Thin sensor leads run along a duct on the side of a linear axis. They must not rattle, or slip out through the duct's open slot. Heights are from the module's base.

- The duct is 17.5 mm high inside, from 13 to 30.5, and 9 mm deep.
- Its front has a slot 6.5 wide along its whole length, centred at height 25. Its back is closed where the holder sits.
- Two round leads, 3 mm across, lie at mid-depth, at heights 17 and 25. At some places only the lower one is there.
- The leads have moulded plugs, so they can't be threaded through a hole.
- It goes in from the duct's end and has to stay put without screws or glue, while the axis starts and stops.
- Three per axis, 4,500 a year.

Rubber can hold itself and the leads by squeeze alone. I cut NBR sheet, 5 mm thick, to 18.3 × 9.8 mm. That is 0.8 mm over the duct's inside both ways, so it wedges in. Corners bevelled by 1 mm help it start.

A plug won't pass a closed hole, so each lead gets an open notch, pressed in from the side. The notches are 2.6 mm wide for a 3 mm lead and end in a round seat at mid-depth. They open toward the duct's closed back. Once the holder is in, the lead can't leave its notch, and the slot in front is covered by 3.6 mm of rubber.

An empty notch does no harm, so one shape serves everywhere. The notches are too narrow for a steel-rule die, so the holder is cut by laser.

CAD program (build123d, mm):

```python
"""Cable holder. Wedges in the duct and pinches both leads; X is the height above the base, and Y = 0 the middle of the duct."""

from build123d import *

DUCT_H = 12
DUCT_Z = (11.5, 32)
DUCT_WALL = 1.5
SENSOR_Z = 25
HOLDER_T = 5
HOLDER_TIGHT = 0.4
HOLDER_BEVEL = 1
HOLDER_NOTCH = 2.6
LEAD_Z = 17

(low, high), inset = DUCT_Z, DUCT_WALL - HOLDER_TIGHT
with BuildPart() as holder:
    with BuildSketch() as flat:
        with Locations(((low + high) / 2, 0)):
            Rectangle(high - low - 2 * inset, DUCT_H - 2 * inset)
        chamfer(flat.vertices(), HOLDER_BEVEL)
        for z in (LEAD_Z, SENSOR_Z):
            SlotCenterPoint((z, -DUCT_H / 2), (z, 0), HOLDER_NOTCH, mode=Mode.SUBTRACT)
    extrude(amount=HOLDER_T)

result = holder.part
```
